Low behind the leg of an ankle trainer, something must hold a soft pad against the tendon and keep the leg away from the moving drive. Measure from the middle of its lower rear edge line.
- Side plates stand 132 mm apart inside. Their holes for M3 screws lie 36 mm in front and 7 up, and 29 in front and 51.5 up.
- The pad is 5 mm thick, reaches from 6 below to 66 above the datum, and wraps round to both sides, ending 36 in front.
- A driven crank, 33 mm wide about the middle and up to 41 over its thin pin, rises behind. At its highest its round end, radius 10.5, is centred 19 behind and 11 up. Leave a finger 25 mm between it and any metal.
- The drive's upright tube, 32 mm thick at its lower end, hangs behind the middle. From about 48 up, its front swings between 18 and 3 mm behind the datum. Its rod, 20 mm thick, comes out below, and there the front swings between 24 and 9. Neither may trap a finger.
- Load: a resting leg, about 40 N.
- It must be light; 2,000 a year.

The load is small, so finger room and weight set the shape. I take 3 mm aluminium 5052-H32, laser-cut, with both sides rolled forward at 24 mm inside radius and tapped for the M3 screws. The pad then follows one smooth trough, and the same sheet ties the side plates together.

A plain lower edge would close on the rising crank. So the lower edge is cut as an arch whose crown lies 43 mm up. From the crank's centre, 19 behind and 11 up, the crown is √(19² + 32²) = 37 mm away. Less the 10.5 mm radius, that leaves about 27 mm. The pad covers the opening from the leg's side.

Above the crown a strip 17 mm deep remains, which is enough for a leg that only rests there. The arch's upper corners have 30 mm radii. The flanges reach 42 mm forward at the bottom and 33.5 at the top, just past the screws.

The strip is a finger trap, and I find no cure for it within this brief. The drive's tube opens a gap of 18 mm behind it and then closes it to 3, where a finger needs 25. At the strip's lowest 5 mm the rod does the same, from 24 to 9. To leave 25 mm, the strip would have to stand 22 mm further forward, where the leg lies. Without the strip, only the soft pad would keep the leg off the tube.

A rubber bellows between strip and tube doesn't cure it either. It must span 18 mm and fold double into 3, so its rubber can be 1.5 mm thick at most, and a finger pushes that in. Its fold would also hang about 7 mm below the strip, and leave only some 20 mm over the risen crank.

The lead engineer must therefore choose before this plate is released:
- The drive is laid out anew, so that its tube, rod and motor always stay 25 mm clear of the strip. At their nearest, the tube must then be 22 mm and the rod 16 mm further back. I advise this, because it removes the trap.
- The drive stays, and a touch-sensitive strip, less than 3 mm thick, on the plate's back makes it stop and reverse. A finger is then still caught for a moment, so the brief would have to allow that, and the stop would have to be proved on a finished trainer.

The part in FreeCAD (millimetres):

```python
"""Cross plate. The trough that carries the tendon pad and keeps the drive from the leg.

x runs across, y up and z forward. The origin lies in the middle of the sheet: the brief's datum is at z = -1.5.
"""

import math
import FreeCAD as App
import Part
from FreeCAD import Vector

GAP = 2  # between the stand's cheek and the side plate inside it
STAND_X = 75
STAND_T = 4
PLATE_X, PLATE_T = STAND_X - STAND_T - GAP, 3
PLATE_IN = PLATE_X - PLATE_T
CROSS_T, CROSS_R, CROSS_FRONT = 3, 24, [(-42, 0, 3), (-33.5, 60, 3)]  # (back, up, corner radius) from the brief's datum
CROSS_SCREWS = [(-36, 7), (-29, 51.5)]
CROSS_ARCH = (24, 43, 30)  # its crown (x, up, radius): the crank rises into it with a finger's room, behind the soft pad


def allowance(angle, radius, t):
    """The flat length of a rolled bend, along the middle of the sheet."""
    return math.radians(abs(angle)) * (radius + t / 2)


def flat_part(corners, thickness):
    """A flat piece of the sheet through corners (point, radius), extruded by the vector thickness."""
    points = [point for point, radius in corners]
    solid = Part.Face(Part.makePolygon(points + points[:1])).extrude(thickness)
    for point, radius in corners:
        if radius:
            middle = point + thickness * 0.5
            edges = [e for e in solid.Edges if (e.CenterOfMass - middle).Length < 1e-4]
            solid = solid.makeFillet(radius, edges)
    return solid


def rolled_bend(web, low, top, radius, t):
    """The bend at +x, from the web up to the flange. Its lower edge runs from low down to 0."""
    sections, steps = [], 8
    centre_z = radius + t / 2
    for k in range(steps + 1):
        share = k / steps
        angle = math.radians(90 * share)
        y = low * (1 - share)
        points = [
            Vector(web + r * math.sin(angle), v, centre_z - r * math.cos(angle))
            for r, v in [(radius + t, y), (radius + t, top), (radius, top), (radius, y)]
        ]
        sections.append(Part.makePolygon(points + points[:1]))
    return Part.makeLoft(sections, True, False, False, 8)


web, bend = PLATE_IN - CROSS_T - CROSS_R, allowance(90, CROSS_R, CROSS_T)
arch_x, arch_y, arch_r = CROSS_ARCH
top = CROSS_FRONT[1][1]
low = arch_y * bend / (web + bend - arch_x)  # where the arch's slope meets the bend

# The web, with the arch in its lower edge
middle = flat_part(
    [
        (Vector(arch_x, arch_y, -CROSS_T / 2), arch_r),
        (Vector(web, low, -CROSS_T / 2), 0),
        (Vector(web, top, -CROSS_T / 2), 0),
        (Vector(-web, top, -CROSS_T / 2), 0),
        (Vector(-web, low, -CROSS_T / 2), 0),
        (Vector(-arch_x, arch_y, -CROSS_T / 2), arch_r),
    ],
    Vector(0, 0, CROSS_T),
)

# The flanges point forward, along +z
flange_x, flange_z = PLATE_IN - CROSS_T, CROSS_R + CROSS_T / 2
flange = flat_part(
    [(Vector(flange_x, 0, flange_z), 0)]
    + [(Vector(flange_x, up, -back - CROSS_T / 2), r) for back, up, r in CROSS_FRONT]
    + [(Vector(flange_x, top, flange_z), 0)],
    Vector(CROSS_T, 0, 0),
)

side = [rolled_bend(web, low, top, CROSS_R, CROSS_T), flange]
other_side = [part.mirror(Vector(0, 0, 0), Vector(1, 0, 0)) for part in side]
trough = middle.multiFuse(side + other_side)

screws = [
    Part.makeCylinder(3 / 2, 2 * PLATE_IN, Vector(-PLATE_IN, up, -back - CROSS_T / 2), Vector(1, 0, 0))  # M3
    for back, up in CROSS_SCREWS
]

result = trough.cut(screws)
Part.show(result)
```
